Two of these side plates form the arm that carries a floor robot's swinging, rocking drying beam; 1,600 a year. Lengths run from the swing axis, heights from the floor. Spacers 70 mm wide, 10 thick and 34 high join the pair: two centred 88 up with inner faces 41.5 ahead and behind, one centred 96 up with its front face 130 behind. Links, 41.5 from the midplane, with bush flanges 1 mm thick on their inner faces, hold the arm by 10 mm pins: one 80 behind and 144 up, one 100 behind and 96 up that must shift 2 mm fore and aft. The beam's yoke has its top at 60 and rocks about a lengthwise axis 88 up; the arm must stop it at 2°, under 7.2 kN when someone steps on a tip. It must also stop a 12 mm peg, 58 behind the axis and reaching 69 up, at 30° of swing.

Both plates are the same flat part, laser-cut from 5 mm S235, then welded to the spacers and coated with them. With inner faces 70 mm apart and 5 mm of plate, the outer faces lie at 40 mm, which leaves 1.5 mm to the links and 0.5 mm to the flanges of their bushes.

The lower edge does two jobs. At 61.4 mm it stands just over the yoke, so at 2° of rock the yoke meets it 40 mm from the middle. It also hangs 7.6 mm below the peg's top, and at 30° the peg's side reaches 58 × sin 30° + 6 = 35 mm, the plate's inner face. Both stops come without extra pieces.

The upper pin has a 10.25 mm round hole. The lower has a slot of that width with 2 mm of travel each way.

The top edge is 110 mm above the floor at the front and rises to 159 round the upper pin. The plate narrows to 44 mm at the tail, 5 mm beyond the spacer above and below.

The model, in build123d:

```python
"""Squeegee arm, seen from the right: x runs forward, with the swing axis at -70; y is the height above the floor; z = 0 is the middle of the plate's thickness."""

import math
from build123d import *

CUT = Mode.SUBTRACT
SIDES = (1, -1)  # ahead, behind
UP = (0, 0, 1)
FORE = (1, 0, 0)
AFT = (-1, 0, 0)
LEFT = (0, 1, 0)
PLATE = 5
HANGER_Y = 40
PIN_HOLE = 10.25
EYE_R = 14
ROD_PIN_Z = 160
DECK_X = 262
LINK_GAP = 48
LINK_STAGGER = 20
BEAM_Z = (18, 50)
ARM_PIN_X, ARM_PIN_Z = -150, 144
TRIM, TRIM_BLOCK, TRIM_GAP = 2, (30, 20), 10  # a screw moves the arm's lower pin so far each way: 2.4 degrees of pitch, 6.6 at the tips
TRIM_REACH = TRIM_BLOCK[0] - TRIM_BLOCK[1] / 2
YOKE = 10
YOKE_TOP = BEAM_Z[1] + YOKE
SWING_X = -70
SWING_BUSH = (34, 16, 42, 2)
BOSS, BOSS_Z = (80, 50), (YOKE_TOP + SWING_BUSH[3], 110)
ROCK = 2
ROCK_Z = 88
CROSS_HALF = 17


def sin(degrees):
    return math.sin(math.radians(degrees))


def cos(degrees):
    return math.cos(math.radians(degrees))


def about(half, middle=0):
    return (middle - half, middle + half)


def at(point, way=UP, across=None):
    """A place whose z points along way."""
    return Location(Plane(point, x_dir=across or (LEFT if abs(Vector(way).X) > 1e-6 and abs(Vector(way).Y) < 1e-6 else FORE if abs(Vector(way).X) < 1e-6 else UP), z_dir=way))


def outline(points, r=0, grow=0):
    """A polygon with round corners; a third number at a corner is its own radius."""
    with BuildSketch() as sketch:
        corners = [p[:2] for p in points]
        turn = sum(a[0] * b[1] - a[1] * b[0] for a, b in zip(corners, corners[1:] + corners[:1]))
        Polygon(*(corners if turn > 0 else corners[::-1]), align=None)
        for x, y, *own in points:
            if radius := own[0] if own else r:
                fillet(sketch.vertices().sort_by_distance((x, y, 0))[0], radius)
        if grow:
            offset(amount=grow, kind=Kind.INTERSECTION)
    return sketch.sketch


def along_z(sketch, zs, mode=Mode.ADD):
    extrude(Plane.XY.offset(zs[0]) * sketch, zs[1] - zs[0], dir=UP, mode=mode)


def circles(d, centres=((0, 0),)):
    with BuildSketch() as sketch:
        with Locations(*centres):
            Circle(d / 2)
    return sketch.sketch


def disc(d, zs, centres=((0, 0),), mode=Mode.ADD):
    along_z(circles(d, centres), zs, mode)


def bore(d, zs, centres=((0, 0),)):
    disc(d, zs, centres, CUT)


def slots(places, d, travel, depth):
    """Slots along the x of each place, in which a screw can move from one end of travel to the other."""
    with BuildSketch() as sketch:
        with Locations((sum(travel) / 2, 0)):
            SlotCenterToCenter(travel[1] - travel[0], d)
    extrude([place * Pos(0, 0, -depth) * sketch.sketch.face() for place in places], depth + 1, mode=CUT)


DECK_PINS, ARM_PINS = ([(x, z), (x - LINK_STAGGER, z - LINK_GAP)] for x, z in ((DECK_X, ROD_PIN_Z), (ARM_PIN_X, ARM_PIN_Z)))
TRUNNIONS = [at((SWING_X + side * (BOSS[0] / 2 + 1.5), 0, ROCK_Z), (side, 0, 0)) for side in SIDES]  # inner faces of the cross plates
TAIL_PLATE = at((ARM_PINS[1][0] - TRIM_REACH - TRIM_GAP, 0, ARM_PINS[1][1]), AFT)  # its inner face


def flat(points, t, r, d=0, centres=()):
    with BuildPart() as part:
        along_z(outline(points, r), about(t / 2))
        if d:
            bore(d, about(t), centres)
    return part.part


nose, (upper, lower) = TRUNNIONS[0].position.X + YOKE + PLATE, ARM_PINS
low = ROCK_Z - (ROCK_Z - YOKE_TOP - HANGER_Y * sin(ROCK)) / cos(ROCK)
tail, top, (under, over) = TAIL_PLATE.position.X - YOKE - PLATE, upper[1] + EYE_R + 1, about(CROSS_HALF + PLATE, lower[1])
side = [(nose, low, 2), (nose, BOSS_Z[1], 4), (SWING_X - 10, BOSS_Z[1], 20), (upper[0] + 12, top), (upper[0] - 16, top), (tail, over, 4), (tail, under, 4), (SWING_X - 70, low, 20)]
with BuildPart() as part:
    add(flat(side, PLATE, 10, PIN_HOLE, [upper]))
    slots([Pos(*lower, PLATE / 2)], PIN_HOLE, about(TRIM), PLATE)

result = part.part
```
